Design the hub that carries one disc brush of a hull cleaning robot, turns with it at 600 rpm and slides 8 mm up its shaft to follow the plating. Heights are from the hull.

It slides on a sleeve of 18 mm diameter from 12 to 29 mm and 14 mm above that; the step at 29 mm is its lower stop, and a driver plate at 47 mm its upper one. Three 5 mm pins on an 82 mm circle hang from that plate to 32 mm and turn the hub with 0.8 N m, 2 at peak. A spring of 29 mm outside diameter, 20 mm long when fitted, presses it down from the plate with 6.4 to 10.7 N. Bought polymer bushes, 8 mm long with 1 mm walls, have bores of 18, 14 and 6 mm.

Below, at 23 mm, sit a brush disc with a 26 mm bore and three 2.9 mm tapping screws on a 50 mm circle, and a rubber ring with six 4.2 mm holes on an 80 mm circle. The next brush's axis is 115 mm away. Sea water and grit get everywhere; 200 a year.

The risk here is a hub that jams on its sleeve. Two bushes at the ends of a 27 mm long core guide it, and the three pins run in bushes of their own. At 0.8 N m the pins drag with 0.8 / 0.041 × 0.2 = 3.9 N, less than the spring's 6.4 N. At the 2 N m peak they drag with 9.8 N, so the hub may hang for a moment.

It is printed in PA12, which builds core, bosses and rim in one piece without a tool. A printed bore won't hold a press fit, so each bush seat has 0.1 mm all round for adhesive.

The rim is 112 mm across, which leaves 3 mm to the next hub. A 4 mm web joins it to the core. The screws bite into a boss that makes 11 mm of depth, and six short pins under the web drive the rubber ring. Slots 1.6 mm high let water and grit out of the spaces behind sleeve and pins.

The part in CadQuery (millimetres):

```python
"""Brush hub."""

import math
import cadquery as cq

EDGE = 0.5
BRUSH_D = 112
HUB_LOW = 17
HUB_HIGH = 30
HUB_BOSS = 34
HUB_BOSS_D = 64
HUB_CEILING = 23
HUB_WEB = 27
RING_PINS, RING_PIN_D, RING_PIN_CIRCLE = 6, 4, 80
GUIDE_LOW = 12
GUIDE_STEP = 29
GUIDE_TOP = 39
GUIDE_BOSS_D = 25
GUIDE_BUSH_L = 8
LOWER_GUIDE, UPPER_GUIDE, PIN_BORE, BUSH_WALL, BUSH_BOND = 18, 14, 6, 1, 0.1  # a sintered bore holds no press fit: the bushes are bonded in, on mandrels that set them in line
DRIVE_CIRCLE = 82
PIN_BOSS_D = 13
PIN_BOSS_TOP = 38
DISC_CIRCLE = 50
HUB_SPRING_D = 29


def circle_of(count, diameter, start=0):
    return [(diameter / 2 * math.cos(a), diameter / 2 * math.sin(a)) for a in (math.radians(start + 360 * k / count) for k in range(count))]


def half_section(*points):
    """The outline (r, z) of a round piece; a third number chamfers that corner."""
    outline = []
    for before, p, after in zip(points[-1:] + points[:-1], points, points[1:] + points[:1]):
        if len(p) > 2:
            for q in (before, after):
                t = p[2] / math.dist(p[:2], q[:2])
                outline.append((p[0] + t * (q[0] - p[0]), p[1] + t * (q[1] - p[1])))
        else:
            outline.append(p)
    return cq.Workplane("XZ").polyline(outline).close()


def rod(d, z0, z1, at):
    return cq.Workplane("XY", origin=(0, 0, z0)).pushPoints(at).circle(d / 2).extrude(z1 - z0)


DRIVE_PINS, DISC_SCREWS = circle_of(3, DRIVE_CIRCLE, 30), circle_of(3, DISC_CIRCLE, 90)

r, boss, core, seat = BRUSH_D / 2, HUB_BOSS_D / 2, GUIDE_BOSS_D / 2, HUB_SPRING_D / 2 + 0.75
lower, upper, pin = (bore / 2 + BUSH_WALL + BUSH_BOND for bore in (LOWER_GUIDE, UPPER_GUIDE, PIN_BORE))
room, neck = LOWER_GUIDE / 2 + 0.4, UPPER_GUIDE / 2 + 0.4

part = half_section(
    (lower, GUIDE_LOW, EDGE), (core, GUIDE_LOW, EDGE), (core, HUB_CEILING), (r - 3, HUB_CEILING), (r - 3, HUB_LOW), (r, HUB_LOW, 1), (r, HUB_HIGH, 2), (r - 10, HUB_HIGH),
    (r - 13, HUB_WEB), (boss, HUB_WEB), (boss, HUB_BOSS, 1), (seat, HUB_BOSS, EDGE), (seat, HUB_WEB), (core, HUB_WEB), (core, GUIDE_TOP, 1), (upper, GUIDE_TOP, EDGE),
    (upper, GUIDE_TOP - GUIDE_BUSH_L), (neck, GUIDE_TOP - GUIDE_BUSH_L), (neck, GUIDE_STEP), (room, GUIDE_STEP), (room, GUIDE_LOW + GUIDE_BUSH_L), (lower, GUIDE_LOW + GUIDE_BUSH_L),
).revolve(360, (0, 0, 0), (0, 1, 0))

part = (
    part
    .union(rod(RING_PIN_D, HUB_CEILING - 1.7, HUB_CEILING, circle_of(RING_PINS, RING_PIN_CIRCLE)))  # they drive the peg ring
    .union(rod(PIN_BOSS_D, HUB_WEB, PIN_BOSS_TOP, DRIVE_PINS))
    .cut(rod(2 * pin, PIN_BOSS_TOP - GUIDE_BUSH_L, PIN_BOSS_TOP, DRIVE_PINS))
    .cut(rod(PIN_BORE + 0.6, HUB_CEILING, PIN_BOSS_TOP, DRIVE_PINS))
    .cut(rod(2.3, HUB_CEILING, HUB_BOSS, DISC_SCREWS))
)

# windows through which water and grit leave the rooms behind sleeve and pins
windows = (
    cq.Workplane("XY", origin=(0, 0, HUB_WEB + 0.2))
    .rect(GUIDE_BOSS_D + 1, 3)
    .polarArray(DRIVE_CIRCLE / 2 - 1, 30, 360, len(DRIVE_PINS))
    .rect(3, PIN_BOSS_D + 1)
    .extrude(1.6)
)

result = part.cut(windows)
```
